Between a quadcopter's arms and its floating camera cage sits a piece that ties the arms together and takes the landing gear. Measured from the centre, it is held by M3 bolts on the diagonals at radii of 54 and 112.5 mm. Four dampers with M5 studs stand on it at x ±39, y ±82. Four 5 mm posts hang from the cage through it at x ±46, y ±60; they need 1.25 mm of sideways play, and their 9 mm washers, 3 mm below the dampers' seat, must stop the cage after 1 to 1.5 mm of lift. The landing gear's M3 screws are at x ±23, y -52 and 64. Leads pass through the middle and near x -62, y -20 and 35, and two 4 mm battery leads need an anchor near x 47, y 0. It must survive a 100 mm drop at 1.9 kg; ten are needed yearly.

The washers set the thickness: a 1.6 mm sheet leaves 3 - 1.6 = 1.4 mm of lift. That is a standard circuit-board thickness, so the deck is glass-epoxy, drilled and routed by a board shop. It can also flex a little in a hard landing.

The outline is 184 mm square. It leaves about 11 mm of material outside the outermost bolt holes, and the 12 mm corners run round them. Leads pass through a 68 x 62 mm window in the middle and one of 26 x 92 mm at the -x side; its twin at the other side only saves mass. The strips between them are 20 mm wide and join front to rear.

The cage posts pass through 7.5 mm holes, which gives the 1.25 mm of play all round and is still smaller than the washers. Two 3.2 mm holes, 11 mm apart at x 47, take a cable tie, so that a tug on the battery leads ends here and not at their solder joints.

The part in build123d (millimetres):

```python
"""Deck."""

import math
from build123d import *

M3_CLEAR = 3.2
M5_CLEAR = 5.3
ARM_ANGLES = (225, 135, 45, 315)  # front right, rear right, rear left, front left
ROOT_OUTER = 54
CORNER_R = 112.5
DECK = 184
DECK_T = 1.6
DECK_CORNER = 12
DECK_WINDOW, DECK_SIDE_WINDOW, DECK_SIDE_AT, WINDOW_CORNER = (68, 62), (26, 92), 67, 8
BOW_Y = (-52, 64)
BOW_OUTER = ((75, 3), (61.5, 61), (27, 100))
BOW_PAD = 8
BOW_PAD_X = BOW_OUTER[-1][0] - BOW_PAD / 2
DAMPER_AT = (39, 82)
COLUMN_X = 46
COLUMN_MID = 60
LIMITER_HOLE = 7.5
DECK_TIE_X, DECK_TIE_SPAN = 47, 11  # holes for the cable tie that keeps a tug on the battery leads off their solder joints


def polar(radius, angle):
    return radius * math.cos(math.radians(angle)), radius * math.sin(math.radians(angle))


def pair(x, y):
    return [(-x, y), (x, y)]


def four(x, y):
    return pair(x, -y) + pair(x, y)


def on_arms(radius):
    return [polar(radius, angle) for angle in ARM_ANGLES]


BOW_SCREWS = [spot for y in BOW_Y for spot in pair(BOW_PAD_X, y)]
MID_COLUMNS = four(COLUMN_X, COLUMN_MID)

with BuildPart() as deck:
    with BuildSketch():
        RectangleRounded(DECK, DECK, DECK_CORNER)
        RectangleRounded(*DECK_WINDOW, WINDOW_CORNER, mode=Mode.SUBTRACT)
        with Locations(*pair(DECK_SIDE_AT, 0)):
            RectangleRounded(*DECK_SIDE_WINDOW, WINDOW_CORNER, mode=Mode.SUBTRACT)
    extrude(amount=DECK_T)
    with Locations(*on_arms(ROOT_OUTER), *on_arms(CORNER_R), *BOW_SCREWS, *[(DECK_TIE_X, side * DECK_TIE_SPAN / 2) for side in (-1, 1)]):
        Hole(M3_CLEAR / 2)
    with Locations(*four(*DAMPER_AT)):
        Hole(M5_CLEAR / 2)
    with Locations(*MID_COLUMNS):
        Hole(LIMITER_HOLE / 2)

result = deck.part
```
